A drone's pod hangs under its wing. At the front, two M5 bolts come down from the wing and must find a firm hold in a box of 3 mm plywood.

Take the plane where wing and pod meet as height 0, and measure y from the centre line.

- Bolts: vertical, at y ±99. They reach 15 mm below height 0.
- The wing's fittings press on the top of this piece at height 0, round each bolt.
- Plywood side plates stand upright at y ±73.9 and may be pierced. They carry the pod's weight and must not be bent sideways.
- The battery's top is 19 mm below height 0, and the webbing handle on it 14.8 mm below.
- The opening in the wing ends at y ±108.
- At 4 g each bolt pulls 150 N.
- The bolts come out for service, so the threads must last. Some damp.
- Yearly need: 40.

Each bolt pulls 25 mm outside its side plate. A bracket on one plate would pry the plywood with 150 × 25 = 3,750 N mm. One bar through both plates lets the two moments cancel inside the metal, and the plates only carry weight.

The bar is 12.7 mm square 6061-T6, sawn to 212 mm, tapped and anodised. Its section modulus is 341 mm³, so the bending stress is 11 MPa. Strength would allow less. The height is there for the thread: M5 has 12.7 mm of engagement, two and a half diameters, which suits repeated use in aluminium.

The M5 holes go right through, so the bolts can pass the underside by 2.3 mm. The battery is still 6.3 mm below the bar, and its handle 2.1 mm. The ends stand 7 mm past the bolt axes and 2 mm inside the wing's opening.

On each plate the bar bears on 12.7 × 3 mm, which gives 3.9 MPa.

The model, in build123d:

```python
"""Pod yoke. Passes through both side plates and takes the front pod bolts, so that no plywood is pried."""

from build123d import *

POD_BOLT_Y = 99
YOKE = 12.7
YOKE_HALF = 106
TOP = (Align.CENTER, Align.CENTER, Align.MAX)
SIDES = (1, -1)  # right, left


def drill(d, *places, depth=None, plane=Plane.XY):
    """Holes in the piece being built: through, or from the plane down to depth."""
    for place in places:
        start = plane.from_local_coords((*place, 0)[:3]) + plane.z_dir * (0 if depth else 500)
        add(Solid.make_cylinder(d / 2, depth or 1000, Plane(start, z_dir=-plane.z_dir)), mode=Mode.SUBTRACT)


with BuildPart() as piece:
    Box(YOKE, 2 * YOKE_HALF, YOKE, align=TOP)
    drill(5, *[(0, s * POD_BOLT_Y) for s in SIDES])

result = piece.part
```
